A braided cable, 6.5 mm thick, runs along the forearm bracket of an instrumented glove. It needs a holder that stops it sliding when someone tugs at it, since the braid ends 13 mm ahead of the holder's middle and thin wires go on from there.

The cable lies on a flat nylon seat. From the point on the seat under the cable's axis, the seat reaches 6.5 mm each way along the cable, 4.85 to one side and 10.2 to the other. On the wider side it has two pilot holes, 1.7 across and 5 deep, 7.2 from the axis and 3 mm each way along it.

The technician must be able to take it off. No tendon force reaches it. One per glove, 20 a year.

A tug should meet grip, not just a loop. I arch the clip over the cable with an inside that matches its 6.5 mm, and add a rib across the top, 2 mm along the cable, that presses 0.5 mm into the braid.

The arch is 1.6 mm thick and 13 long. On one side it runs into a foot 2 mm thick, with two 2.4 mm holes over the pilots for 2.2 mm tapping screws. Room of 4.5 mm above each hole lets the heads down beside the arch.

It is PETG, printed standing on its end. The layers then follow the bow, so the screws' pull bends the arch along the layers and doesn't peel them apart. Standing that way it also needs no support.

The model, in CadQuery:

```python
"""Lead clip. Arches over the braided lead, and squeezes it on the bracket with a rib."""

import cadquery as cq

CLEAR_D = 2.4
LEAD_D = 6.5
CLIP_L = 13
CLIP_SCREW_Y = 7.2
CLIP_RIB = 0.5

inner = LEAD_D / 2
outer = LEAD_D / 2 + 1.6

clip = (
    cq.Workplane("YZ")
    .moveTo(-outer, 0)
    .lineTo(-outer, LEAD_D / 2)
    .threePointArc((0, LEAD_D / 2 + outer), (outer, LEAD_D / 2))
    .lineTo(outer, 2)
    .lineTo(CLIP_SCREW_Y + 3, 2)
    .lineTo(CLIP_SCREW_Y + 3, 0)
    .lineTo(inner, 0)
    .lineTo(inner, LEAD_D / 2)
    .threePointArc((0, LEAD_D), (-inner, LEAD_D / 2))
    .lineTo(-inner, 0)
    .close()
    .extrude(CLIP_L / 2, both=True)
)

rib = cq.Workplane("XY", origin=(0, 0, LEAD_D - CLIP_RIB)).box(
    2, LEAD_D - 2, CLIP_RIB + 0.5, centered=(True, True, False)
)
clip = clip.union(rib)

holes = (
    cq.Workplane("XY")
    .pushPoints([(dx, CLIP_SCREW_Y) for dx in (-3, 3)])
    .circle(CLEAR_D / 2)
    .extrude(2)
)
clip = clip.cut(holes)

result = clip
```
